We need the left one of two doors that close a sideboard cupboard, set inside its frame. Zero is the left upright's face and the floor board.

The top board is 618 mm up and the right door's edge is at 457 mm. On the left the door meets three drawer fronts, each 200 mm high and 5 mm apart, whose edges line up with the upright's face; the upright itself ends 2 mm behind the door's back. Two bought hinges sit at heights 103 and 513. Each has a 35 mm cup, 12.5 mm deep, whose rim needs 4 mm of wood to the door's edge. Its two 4 x 14 screws are 45 mm apart, on a line 9.5 mm further in than the cup's centre.

The handle is a 120 mm metal section that hooks over the top edge, adding 2 mm there. Two 3.5 x 15 screws, 64 mm apart and 12 mm below the edge, fix it from behind. A 19 mm rubber bumper touches the door's back at 436 mm across, 599 mm up.

The load is its own weight and a hand's pull. Humidity runs from 30 to 70 %. Green paint should show faint grain. 2,000 a year.

A door inside a frame must keep its size, so this one is pine-veneered MDF; solid pine 450 mm wide could swell through its side gap. At 450 x 610 mm it leaves 3.5 mm at each side, 3 mm below and 5 mm above. The handle takes 2 mm of that upper gap.

The board is 18 mm thick because the cup bores are 13 mm deep and 5 mm must remain in front of them. The cups' screws get 2.8 mm pilots.

The handle goes near the free edge, where the pull needed is least. It starts 32 mm in from that edge, which keeps it about 5 mm clear of the bumper.

Every edge has a 1.5 mm radius. The router cuts the outline, bores and radii, and both faces are sealed and painted alike so that the door stays flat.

CAD program (CadQuery, mm):

```python
"""Left door."""

import cadquery as cq

BOARD = 18
DOOR_W = 450
FRONT_H = 200
FRONT_R = 1.5
GAP_ABOVE = 5
PULL_L = 120
PULL_INSET = 32
PULL_PITCH = 64
PULL_DROP = 12
FACE_BORE = 13
PILOT = 2.8
PULL_PILOT = 2.5
CUP_D, CUP_EDGE, CUP_PITCH, CUP_OFFSET = 35, 4, 45, 9.5  # 35 mm cup hinge, 45/9.5 pattern
HINGE_Z = 205
DOOR_H = 3 * FRONT_H + 2 * GAP_ABOVE
CUP_X = CUP_EDGE + CUP_D / 2
BOTH = (-1, 1)


def bore(body, d, depth, points):
    """Flat-bottomed holes in the back, at (x, z) points."""
    return body.cut(cq.Workplane("XZ").pushPoints(points).circle(d / 2).extrude(depth))


def front_panel(width, height, pull_x):
    """Door or drawer front; the origin is the middle of its back."""
    p = (
        cq.Workplane("XZ")
        .box(width, height, BOARD, centered=(True, True, False))
        .edges()
        .fillet(FRONT_R)
    )
    return bore(p, PULL_PILOT, FACE_BORE + 1, [(pull_x + s * PULL_PITCH / 2, height / 2 - PULL_DROP) for s in BOTH])


hinge_side = -1

cup_x = hinge_side * (DOOR_W / 2 - CUP_X)
p = front_panel(DOOR_W, DOOR_H, hinge_side * (PULL_INSET + PULL_L / 2 - DOOR_W / 2))
p = bore(p, CUP_D, FACE_BORE, [(cup_x, h * HINGE_Z) for h in BOTH])
p = bore(p, PILOT, FACE_BORE,
         [(cup_x - hinge_side * CUP_OFFSET, h * HINGE_Z + s * CUP_PITCH / 2) for h in BOTH for s in BOTH])

result = p
```
